This part joins a rear axle tube to the wheel bearings of a 15 kg field robot. Datum: the tube's end face, outward positive, all on one axis.

The tube is 21.96 mm in diameter, with an M4 thread across it at -7, open above and below. A bracket blocks everything inboard of -17. Two flanged bearings, 8 x 16 x 5 with 18 x 1.1 flanges, carry the wheel shaft. Their flanges face away from each other and seat at 49 and 74; the inner bearing arrives on the shaft from the tube side. Between tube and bearing the shaft is 10 mm thick.

The wheel's mid-plane is at 67, and from 33 outward the part lies in a rim of 96 mm bore. On landing the tyre takes 220 N upward, and 130 N sideways 80 mm below the axis. Soil and dust. Two needed a year.

Everything here is round and on one axis, so I turn it from 6061 bar. The piece is 89 mm long, from -15 to 74. A 22 mm socket, 15 deep, fits over the tube, and two 4.5 mm radial holes let screws reach the tube's thread from both sides.

Both bearings sit in one 16.01 mm bore, so they line up. Behind it the bore opens to 19 mm, because the inner bearing's 18 mm flange has to pass.

Outside, 32 mm over the socket tapers to 24 mm. The thin section starts 13 mm from the tube's end. There the landing load gives 220 x 54 + 130 x 80 = 22,300 N mm; on 24 mm outside and 19 inside that is 27 MPa, far below what 6061 bears. Lead-ins at both ends help socket and bearing to start straight.

The part in build123d (millimetres):

```python
"""Hub carrier. z is the axis, outward positive; the tube's end face lies at z = 93."""

from collections import namedtuple
from functools import cache
from math import radians, tan
from build123d import *

X = Vector(1, 0, 0)
Y = Vector(0, 1, 0)
ON_FLOOR = (Align.CENTER, Align.CENTER, Align.MIN)
PITCH = {2: 0.4, 3: 0.5, 4: 0.7, 5: 0.8, 6: 1, 8: 1.25}
CLEAR = {2: 2.4, 3: 3.4, 4: 4.5, 5: 5.5, 6: 6.6}
LEAD_IN = 0.4
SEAT_D = 16
SEAT_FIT = 0.01
SEAT_BORE = SEAT_D + SEAT_FIT
TUBE_D = 22
TUBE_END = 93
COLLAR = 16  # outside radius over the socket
END_FROM, END_SCREW_X, FORK_WEB = 78, 86, 5
HUB_IN, HUB_OUT, CARRIER_D, CARRIER_BORE = 142, 167, 24, 19  # the middle of the tyre lies between the two bearings
Drilling = namedtuple("Drilling", "at way d depth kind leads", defaults=[0])


def aim(at, z, x=None):
    """The place at a point whose z axis, and as nearly as can be whose x axis, point the given ways."""
    z = Vector(z).normalized()
    x = Vector(x) if x is not None else (Y if abs(z.X) > 0.9 else X)
    return Location(Plane(Vector(at), x - z * x.dot(z), z))


def core(d):
    return round(d - PITCH[d], 1)


def lead_in(at, way, d):
    """Chamfers the mouth of a bore that goes in that way."""
    with Locations(aim(at, way)):
        Cone(d / 2 + LEAD_IN, d / 2 - LEAD_IN, 2 * LEAD_IN, align=ON_FLOOR, mode=Mode.SUBTRACT)


def mouths(hole):
    """Place and way in of each lead-in."""
    return [(Vector(hole.at), hole.way), (Vector(hole.at) + hole.way * hole.depth, -hole.way)][:hole.leads]


def drill(holes):
    """Cuts drilled, reamed and tapped holes into the piece that is being built."""
    for hole in holes:
        with Locations(aim(hole.at, hole.way)):
            Cylinder(hole.d / 2, hole.depth, align=ON_FLOOR, mode=Mode.SUBTRACT)
            if hole.kind == "tapped":
                Cylinder(core(hole.d) / 2, hole.depth + 2 * PITCH[hole.d], align=ON_FLOOR, mode=Mode.SUBTRACT)
            if hole.kind == "sunk":  # ISO 10642 M4
                Cone(4.5, hole.d / 2, 4.5 - hole.d / 2, align=ON_FLOOR, mode=Mode.SUBTRACT)
        for at, way in mouths(hole):
            lead_in(at, way, hole.d)


def outline(points, plane=Plane.XY, corner=0, holes=(), windows=()):
    """A polygon with rounded corners, round holes (x, y, d) and windows (points, corner radius)."""
    with BuildSketch(plane) as sketch:
        for k, (loop, radius) in enumerate([(points, corner), *windows]):
            with BuildSketch(mode=Mode.SUBTRACT if k else Mode.ADD) as shape:
                with BuildLine():
                    Polyline(*loop, close=True)
                make_face()
                if radius:
                    fillet(shape.vertices(), radius)
        for x, y, d in holes:
            with Locations((x, y)):
                Circle(d / 2, mode=Mode.SUBTRACT)
    return sketch.sketch


def spin(profile, mode=Mode.ADD):
    """Revolves a half section of (diameter, z) about z."""
    revolve(outline([(d / 2, z) for d, z in profile], Plane.XZ), Axis.Z, mode=mode)


def collar_screw(z, side=-1):
    """The hole of the screw that pins a collar to its axle tube."""
    return Drilling((0, side * COLLAR, z), -Y * side, CLEAR[4], COLLAR, "through")


FORK_FACE = TUBE_END + FORK_WEB
CARRIER_OUTSIDE = [(2 * COLLAR - 2 * LEAD_IN, END_FROM), (2 * COLLAR, END_FROM + LEAD_IN), (2 * COLLAR, FORK_FACE), (CARRIER_D, FORK_FACE + 8), (CARRIER_D, HUB_OUT - LEAD_IN), (CARRIER_D - 2 * LEAD_IN, HUB_OUT)]
CARRIER_CONE = 17  # the point of a 118 degree drill leaves the inner lead-in
CARRIER_INSIDE = [
    (TUBE_D + 2 * LEAD_IN, END_FROM), (TUBE_D, END_FROM + LEAD_IN), (TUBE_D, TUBE_END), (CARRIER_BORE, TUBE_END), (CARRIER_BORE, HUB_IN),
    (CARRIER_CONE, HUB_IN), (SEAT_BORE, HUB_IN + (CARRIER_CONE - SEAT_BORE) / 2 / tan(radians(59))), (SEAT_BORE, HUB_OUT - LEAD_IN), (SEAT_BORE + 2 * LEAD_IN, HUB_OUT),
]
CARRIER_HOLES = [collar_screw(END_SCREW_X, side) for side in (-1, 1)]


@cache
def make_hub_carrier():
    with BuildPart() as carrier:
        spin(CARRIER_OUTSIDE + CARRIER_INSIDE[::-1])
        drill(CARRIER_HOLES)
    return carrier.part


result = make_hub_carrier()
```
